This is the lower cutting edge that trims leg ends from 1 mm mild steel strip; it must come out for regrinding. Measure u against the feed from the station's centre, and v from the strip's centre line towards the front. The punch's outline lies 0.015 mm inside (-40, 50), (-12, 50), (-6, 44), (-6, 34), (6, 34), (6, 44), (14, 52), (14, 64), (-40, 64), with 1 mm corners. Its back needs a sliding wall at v = 64.00. The seat goes through a 42 mm hardened block, from u = -46 to 20 and v = 28 to 70, with R1 corners; the plate below is open 2 mm a side wider than the cut. The cut takes 20 kN, and scrap must fall through and never rise with the punch. One per die, 12 a year.

An edge that has to last between regrinds calls for D2, milled, hardened to about 60 HRC and ground, with the opening wire-eroded and its lower part widened by sink erosion.

The opening is 0.06 mm larger than the nominal outline all round. With the punch's 0.015 that makes 0.075 a side, 7.5% of the strip. The back wall is the exception: it stays at v = 64.00, so the punch slides on it with 0.015 mm to spare.

The top 6 mm is a straight land. It keeps the opening's size through many regrinds, and the scrap's stem sticks between its opposite walls and stays down. Below the land the opening is 1 mm a side wider than the outline, so scrap drops freely. That leaves about 5 mm of wall at the thinnest.

Outside, the insert is 0.015 mm over its seat for a press fit. Corners chamfered by 1.5 mm clear the seat's R1, and a 0.5 mm chamfer below leads it in.

CAD program (CadQuery, mm):

```python
"""Front trim insert, drawn where it stands in the die: x = u - 10, y = -v, and z = 0 is its underside."""

import cadquery as cq


def rect(x0, x1, y0, y1):
    return [(x0, y0), (x1, y0), (x1, y1), (x0, y1)]


def twin(points):
    return [(x, -y) for x, y in reversed(points)]


def boxed(points, margin):
    """The rectangle that clears an outline by a margin."""
    xs, ys = zip(*points)
    return rect(min(xs) - margin, max(xs) + margin, min(ys) - margin, max(ys) + margin)


PRESS = 0.015
PITCH = 50
GAP = 12
BLANK = 100
X_PIERCE = 115
X_TRIM = X_PIERCE - 2.5 * PITCH
CUT_GAP = 0.06
LAND = 6
PUNCH_R = 1
NOTCH_END, OVERLAP = 36, 2
LEG_CORNER = 6
TRIM_END = -40
TRIM_BACK = 64
TRIM = [(X_TRIM + x, y) for x, y in [
    (TRIM_END, BLANK / 2), (-GAP / 2 - LEG_CORNER, BLANK / 2), (-GAP / 2, BLANK / 2 - LEG_CORNER), (-GAP / 2, NOTCH_END - OVERLAP),
    (GAP / 2, NOTCH_END - OVERLAP), (GAP / 2, BLANK / 2 - LEG_CORNER), (GAP / 2 + LEG_CORNER + OVERLAP, BLANK / 2 + OVERLAP),
    (GAP / 2 + LEG_CORNER + OVERLAP, TRIM_BACK), (TRIM_END, TRIM_BACK)]]
TRIM_WAY = [(x, min(y, TRIM_BACK - CUT_GAP)) for x, y in TRIM]  # the punch's heel enters first, and slides on the back wall
DIE_RELIEF = 1
PLATE_EDGE = 1
DIE_T = 42
INSERT_WALL, INSERT_CORNER = 6, 1.5


def window(points, height, radius=PUNCH_R, grow=0):
    """An upright opening: an outline grown all round, with rounded corners."""
    return (
        cq.Workplane("XY")
        .polyline(points).close()
        .offset2D(grow, "intersection")
        .extrude(height)
        .edges("|Z").fillet(radius + grow)
    )


frame = boxed(twin(TRIM), INSERT_WALL)

result = (
    cq.Workplane("XY")
    .polyline(boxed(frame, PRESS / 2)).close()
    .extrude(DIE_T)
    .edges("|Z").chamfer(INSERT_CORNER)
    .faces("<Z").edges().chamfer(PLATE_EDGE / 2)  # leads it into its seat
)
for grow, depth in ((CUT_GAP, DIE_T), (DIE_RELIEF, DIE_T - LAND)):
    result = result.cut(window(twin(TRIM_WAY), depth, grow=grow))
```
